A suction pool cleaner is driven by a loose wedge that shuts one of two drive tubes after the other. This part houses the wedge, gives it its two seats and leads the water to the tubes. Datum: Z runs up midway between the tubes, X points to the upper tube; mm.
- Tubes: 35 outside, at X ±22, lower ends at Z 128.
- Wedge: 24 degrees, 42 wide; nose radius 3.8, centred at X 0, Z 107; back 70 from there. It swings 16 degrees.
- Foot: meets this part on two planes through (X, Z) = (38.5, 29.3), (-14.9, 19.8) and (-27.6, 42.4). Its tongues reach 6 past them; they are 49.2 wide overall at Z 19.8 and narrow upward by 0.75 degrees a side.
- Carrying strap: a forked tab 16 x 4.2 at X -46.5, its end at Z 59, with barbs 5 long and 1.5 proud. It pulls sideways with 31 N.
- A 50 N shove across the tubes at Z 534.
- Chlorinated water and sun; 50,000 a year.

The wedge has no pin, so the body must locate it. A 24 degree wedge that swings 16 degrees needs a V of 40. Its notch has a radius of 4 mm, 0.2 more than the nose. Narrow ribs on the side walls guide the wedge with about 0.5 mm a side, so grit has little to jam against.

I injection mould it in ASA, for the sun. It parts on its middle plane; one slide draws the chamber and its seats, another the sockets, the ducts and the strap's slot.

Each duct widens from its seat to 32.6 mm under the tube. Near the notch it leaves the seat at a flat angle, which would give a feather edge, so the rim is cut back there to a blunt land. The sockets are 22 mm deep and 35.1 mm at the floor, close enough for solvent cement.

The chamber's side walls close on the foot's tongues to within 0.1 mm, also for cement. Three plates, tied by a web, carry the strap's slot, and a wedge under them gives its barbs a square face.

CAD program (build123d, mm):

```python
"""Valve body, in the brief's datum, which is called the mast here. The hammer is the brief's wedge.

The mast leans at 45 degrees over the pool's floor. SEAM and LUG_PLATES are in the floor's frame: X level, Z up, with the mast's origin at X 0, Z 33.
"""

import math
from functools import cache
from build123d import *

MAST_ANGLE, MAST_HEIGHT = 45, 33
TUBE_D, TUBE_OFFSET = 35, 22
SOCKET_DEPTH, SOCKET_FLOOR_R, SOCKET_BORE_R = 22, TUBE_D / 2 + 0.05, 16.3  # for solvent cement
WALL, DRAFT, LEAD_IN = 2.5, 0.6, 0.6
SEAM = [(-6.5, 81), (24.5, 36.5), (49.5, 43.5)]  # foot and valve body are two mouldings that meet on the side creases
BODY_HALF, BODY_WALL, BODY_TOP, BODY_EDGE_R = 27, 3.2, 150, 2
BODY_SOCKET_R, RIM_R, RIM_S, RIM_T = 19.8, 21.4, 147.5, 3
BODY_RIBS, BODY_RIB_T, BEAD_R, BEAD_S = (121, 129, 137), 1.8, 21, 143.3
DUCT_S, DUCT_BLEND = 125, 1.5
DUCTS = {1: (40, 17.3, 13.3, 10.4), -1: (44, 15, 11.5, 8.2)}
VEE_HALF, VEE_TILT = 20, 2
LUG_PLATES = ((62, 105), (55.5, 97), (49, 90))  # each plate's height over the floor, and its reach
LUG_HALF, LUG_CORNER_R, LUG_WEB_T = 17, 8, 2
NOTCH_S, NOTCH_R, CHAMBER_HALF, GUIDE_W, GUIDE_S, LUG_SLOT_TOP = 107, 4, 25.05, 3.4, 50, 95
SEAT_TRIM_START, SEAT_TRIM_R, SEAT_TRIM_HALF, SEAT_TRIM_DEPTH = 4, 24, {1: 11.5, -1: 10}, 3  # an ellipse that blunts each seat's rim near the notch
HAMMER_LENGTH = 70
HAMMER_HALF = 21
HAMMER_SIDE_PLAY = 0.5
STRAP_LINE = [(-46.5, 59), (-46.5, 130), (-205, 242), (-50, 486), (-50, 554.3)]
STRAP_T = 4.2
TAB_W = 16
TAB_PLAY = 0.15
CLIP_HEAD = 5
CLIP_PLAY = 0.3


def sin(degrees):
    return math.sin(math.radians(degrees))


def cos(degrees):
    return math.cos(math.radians(degrees))


def tan(degrees):
    return math.tan(math.radians(degrees))


SLOPE = tan(DRAFT)
STANDING = (Align.CENTER, Align.CENTER, Align.MIN)
MAST = Plane((0, 0, MAST_HEIGHT), x_dir=(-sin(MAST_ANGLE), 0, cos(MAST_ANGLE)), z_dir=(cos(MAST_ANGLE), 0, sin(MAST_ANGLE)))
FLOOR = MAST.location.inverse()  # the floor's frame, seen from the mast
NOTCH = MAST.from_local_coords((0, 0, NOTCH_S))
FRONT_ANGLE = MAST_ANGLE - VEE_TILT + VEE_HALF
TUBE_S = BODY_TOP - SOCKET_DEPTH


def outline(points):
    """A face through these corners; a third number rounds that corner."""
    with BuildSketch() as sketch:
        with BuildLine():
            Polyline([p[:2] for p in points], close=True)
        make_face()
        for x, y, radius in (p for p in points if len(p) == 3):
            fillet(sketch.vertices().sort_by_distance((x, y, 0))[0], radius)
    face = sketch.face()
    return face if face.normal_at().Z > 0 else -face


def prism(points, plane=Plane.XZ, half=100):
    """An outline drawn out to both sides of its plane."""
    with BuildPart() as part:
        extrude(plane * outline(points), half, both=True)
    return part.part


def turned(points):
    """An outline of radii and heights, revolved about Z."""
    with BuildPart() as part:
        revolve(Plane.XZ * outline(points), Axis.Z)
    return part.part


def rib(shape, height, thickness, across=Plane.YZ):
    """A plate at this height that thins away from the parting line, for draft."""
    thin = thickness / 2 - 40 * SLOPE
    with BuildPart() as part:
        extrude(Pos(0, 0, height) * shape, thickness, both=True)
        add(prism([(-40, height - thin), (0, height - thickness / 2), (40, height - thin),
                   (40, height + thin), (0, height + thickness / 2), (-40, height + thin)], across, 200), mode=Mode.INTERSECT)
    return part.part


def taper(half, z0, z1, draft=DRAFT):
    """A slab across Y that is 2 x half wide at z0 and narrows by the draft toward z1."""
    far = half - abs(z1 - z0) * tan(draft)
    return prism([(-half, z0), (half, z0), (far, z1), (-far, z1)], Plane.YZ, 200)


def peanut(radius, waist, blend):
    """Two circles on the tubes, joined by a waist."""
    with BuildSketch() as sketch:
        with Locations((TUBE_OFFSET, 0), (-TUBE_OFFSET, 0)):
            Circle(radius)
        Rectangle(2 * TUBE_OFFSET, 2 * waist)
        fillet(sketch.vertices().filter_by_position(Axis.X, 1 - TUBE_OFFSET, TUBE_OFFSET - 1), blend)
    return sketch.sketch


def wedge(nose_r, half_angle, length):
    """A V with a round nose about the origin, opening toward -y."""
    x, y = nose_r * cos(half_angle), nose_r * sin(half_angle)
    wide = x + (length + y) * tan(half_angle)
    with BuildSketch() as sketch:
        with BuildLine():
            Polyline((x, y), (wide, -length), (-wide, -length), (-x, y))
            ThreePointArc((-x, y), (0, nose_r), (x, y))
        make_face()
    return sketch.sketch


def seam_point(leg, out, x):
    """The point at x on the crease (leg 0) or the step (leg 1) of the seam, moved out toward the valve body."""
    (x0, z0), (x1, z1) = SEAM[leg:leg + 2]
    rise = (z1 - z0) / (x1 - x0)
    return x, z0 + (x - x0) * rise + out * math.hypot(1, rise)


def cement_socket():
    """The tapered bore for a tube: its floor at z = 0, its mouth above."""
    mouth = SOCKET_FLOOR_R + SOCKET_DEPTH * SLOPE
    return [(SOCKET_FLOOR_R, 0), (mouth - LEAD_IN * SLOPE, SOCKET_DEPTH - LEAD_IN), (mouth + LEAD_IN / 2, SOCKET_DEPTH)]


def duct(side, inside):
    """The cone that leads from a seat to the socket of the upper (1) or lower (-1) tube."""
    far, centre, outer, inner = DUCTS[side]
    with BuildPart() as part:
        with BuildSketch(Plane.XY.offset(far)), Locations((side * centre, 0)):
            Circle(inner if inside else outer)
        with BuildSketch(Plane.XY.offset(TUBE_S if inside else DUCT_S)), Locations((side * TUBE_OFFSET, 0)):
            Circle(SOCKET_BORE_R if inside else BODY_SOCKET_R)
        loft()
    return part.part


def seat_trim(side):
    """Where a duct leaves its seat at a flat angle, the seat's rim is cut back to a blunt land."""
    angle = VEE_HALF + side * VEE_TILT
    seat = Plane((0, 0, NOTCH_S), x_dir=(side * sin(angle), 0, -cos(angle)), z_dir=(side * cos(angle), 0, sin(angle))).offset(NOTCH_R)
    with BuildPart() as trim:
        with BuildSketch(seat), Locations((SEAT_TRIM_START + SEAT_TRIM_R, 0)):
            Ellipse(SEAT_TRIM_R, SEAT_TRIM_HALF[side])
        extrude(amount=SEAT_TRIM_DEPTH, both=True)
    return trim.part


def vee(nose_r):
    """The chamber's V in the valve body's side view."""
    return Pos(0, NOTCH_S) * Rot(0, 0, VEE_TILT) * wedge(nose_r, VEE_HALF, NOTCH_S + 10)


@cache
def chamber():
    """The hammer's room, with a guide rib on each side wall."""
    with BuildPart() as guide:
        with BuildSketch(Plane.XZ.offset(HAMMER_HALF - 1)), Locations((0, GUIDE_S)):
            Trapezoid(GUIDE_W, BODY_TOP - GUIDE_S, 90 + DRAFT, align=(Align.CENTER, Align.MIN))
        extrude(amount=BODY_WALL + 5)
        add(taper(HAMMER_HALF + HAMMER_SIDE_PLAY, NOTCH_S - HAMMER_LENGTH, BODY_TOP), mode=Mode.SUBTRACT)
        mirror(about=Plane.XZ)
    with BuildPart() as room:
        extrude(Plane.XZ * vee(NOTCH_R), BODY_HALF, both=True)
        add(taper(CHAMBER_HALF, -20, BODY_TOP), mode=Mode.INTERSECT)
        add(guide.part, mode=Mode.SUBTRACT)
    return room.part


def below_seam():
    """All that lies on the foot's side of the seam, in the valve body's frame."""
    top, front = seam_point(0, 0, SEAM[0][0] - 10), seam_point(1, 0, SEAM[2][0] + 2)
    return FLOOR * prism([top, SEAM[1], front, (front[0], -100), (-200, -100), (-200, top[1])])


def tab_slot(x, z0, z1):
    """The slot for one of the strap's tabs, widening up the mast."""
    with BuildPart() as slot:
        with BuildSketch(Plane.XY.offset(z0)), Locations((x, 0)):
            Rectangle(STRAP_T + 2 * TAB_PLAY, TAB_W + 2 * TAB_PLAY)
        extrude(amount=z1 - z0, taper=-DRAFT)
    return slot.part


def clip_seat():
    """A wedge under the lowest lug plate: its face is square to the strap's clip, which can't ramp out of it."""
    x, start = STRAP_LINE[0]
    outer, face = x - STRAP_T / 2 - LUG_WEB_T - TAB_PLAY, start + CLIP_HEAD + CLIP_PLAY
    plate = (LUG_PLATES[-1][0] - MAST_HEIGHT) / sin(MAST_ANGLE)  # where the plate's middle crosses the mast
    corners = [(outer, face), ((plate - face) * tan(MAST_ANGLE), face), (outer, plate - outer / tan(MAST_ANGLE))]
    with BuildPart() as seat:
        extrude(Plane.XZ * outline(corners), TAB_W / 2 + TAB_PLAY + LUG_WEB_T, both=True, taper=DRAFT)
    return seat.part


with BuildSketch() as waist:
    Rectangle(2 * TUBE_OFFSET, 2 * BODY_SOCKET_R - 0.4)
with BuildPart() as body:
    # the V-shaped chamber, and the ducts that grow out of its roof and front
    with BuildSketch(Plane.XZ):
        add(vee(NOTCH_R + BODY_WALL))
    extrude(amount=BODY_HALF, taper=DRAFT)
    fillet(body.faces().sort_by(Axis.Y)[0].edges(), BODY_EDGE_R)
    mirror(about=Plane.XZ)
    add(duct(1, False))
    fillet(body.edges(Select.NEW), DUCT_BLEND)
    add(duct(-1, False))
    add(below_seam(), mode=Mode.SUBTRACT)
    # the sockets, with their rim and bead, and the web and ribs between them
    with Locations([(side * TUBE_OFFSET, 0, DUCT_S) for side in DUCTS]):
        Cylinder(BODY_SOCKET_R, BODY_TOP - DUCT_S, align=STANDING)
    add(rib(peanut(RIM_R, RIM_R / 2, 5), RIM_S, RIM_T))
    add(rib(peanut(BEAD_R, RIM_R / 2, 5), BEAD_S, BODY_RIB_T))
    for height in BODY_RIBS:
        add(rib(waist.sketch, height, BODY_RIB_T))
    with Locations((0, 0, NOTCH_S)):
        Box(TUBE_OFFSET, WALL, RIM_S - NOTCH_S, align=STANDING)
    # three level plates, tied by a web, hold the strap's lower tab
    roots, slots = [], []
    for height, reach in LUG_PLATES:
        root = NOTCH.X + (height - NOTCH.Z) / tan(FRONT_ANGLE) + NOTCH_R + 2
        plate = outline([(root, -LUG_HALF), (reach - 1, -LUG_HALF, LUG_CORNER_R), (reach, 0), (reach - 1, LUG_HALF, LUG_CORNER_R), (root, LUG_HALF)])
        add(FLOOR * rib(plate, height, WALL))
        roots.append((root, height))
        slots.append(((height - MAST_HEIGHT) / tan(MAST_ANGLE) - STRAP_LINE[0][0] / sin(MAST_ANGLE), height))
    add(FLOOR * prism([roots[0], roots[-1], slots[-1], slots[0]], half=LUG_WEB_T / 2))
    add(clip_seat())
    add(tab_slot(*STRAP_LINE[0], LUG_SLOT_TOP), mode=Mode.SUBTRACT)
    # the waterways; where a duct breaks into the chamber is the hammer's seat
    add(chamber(), mode=Mode.SUBTRACT)
    for side in DUCTS:
        add(duct(side, True), mode=Mode.SUBTRACT)
        add(seat_trim(side), mode=Mode.SUBTRACT)
        with Locations((side * TUBE_OFFSET, 0, TUBE_S)):
            add(turned([(0, 0), *cement_socket(), (0, SOCKET_DEPTH)]), mode=Mode.SUBTRACT)

result = body.part
```
